After a power cut, a press loader's arm must know which way its home position lies. An inductive switch, 17 mm square with 5 mm range, hangs under the arm and circles a fixed round housing of 126 mm diameter, with its face at a radius of 69.5 mm. What it sees on the housing is yours to design. Call home 0 degrees. On one side the arm reaches its stop at 50 degrees and can crush the buffer for another 8; on that whole side the switch must be on. On the other side the arm goes as far as −238 degrees, and the switch must stay off. A grease nipple stands on the housing at 100 degrees. Oil mist is normal there. We make 300 machines a year.

One edge at home and steel all the way past the stop answers the question: switch on means turn back one way, off means the other. The arm can get to 58 degrees, so the cam spans 65, and ends well before the nipple and the arm's far limit at −238, which is the same as 122 degrees.

It is a curved strip, 5 mm thick, with its inside at the housing's 63 mm radius. That leaves 1.5 mm of air to the switch, safely within 5 mm. It is 14 mm high.

An inductive switch sees S235 well. Bending a short thick strip to a true radius is awkward, so I mill the arc out of 14 mm plate, and both curves and the home edge come out of one set-up.

Two M4 screws, 25 degrees either side of its middle, point at the axis. Their heads are countersunk, because the switch passes so close. Blackening keeps off rust.

The part in CadQuery (millimetres):

```python
"""Swing cam. It lies on the reducer housing, with its middle on +x."""

import math

import cadquery as cq


def both(half):
    return -half, half


CLEARANCE = {3: 3.4, 4: 4.5, 5: 5.5, 6: 6.6, 8: 9, 16: 18}
COUNTERSINK = {4: 9, 6: 13.5}  # ISO 10642
DOG_H = 5
HOUSING_D = 126
CAM_H, CAM_ARC, CAM_SCREWS = 14, 65, both(25)  # the home switch is made from 0 to beyond the stop, so it tells which way home lies


def radial(d, z, bearings):
    """Planes on a cylinder about z, which look outward."""
    planes = []
    for bearing in bearings:
        x, y = math.cos(math.radians(bearing)), math.sin(math.radians(bearing))
        planes.append(cq.Plane(origin=(d / 2 * x, d / 2 * y, z), xDir=(-y, x, 0), normal=(x, y, 0)))
    return planes


screws = radial(HOUSING_D + 2 * DOG_H, 0, CAM_SCREWS)
cam = (
    cq.Workplane("XZ")
    .center((HOUSING_D + DOG_H) / 2, 0)
    .rect(DOG_H, CAM_H)
    .revolve(CAM_ARC, (-(HOUSING_D + DOG_H) / 2, 0), (-(HOUSING_D + DOG_H) / 2, 1))
    .rotate((0, 0, 0), (0, 0, 1), -CAM_ARC / 2)
)
for screw in screws:
    cam = (
        cam.copyWorkplane(cq.Workplane(screw))
        .pushPoints([(0, 0)])
        .cskHole(CLEARANCE[4], COUNTERSINK[4], 90, depth=2 * DOG_H)
    )

result = cam
```
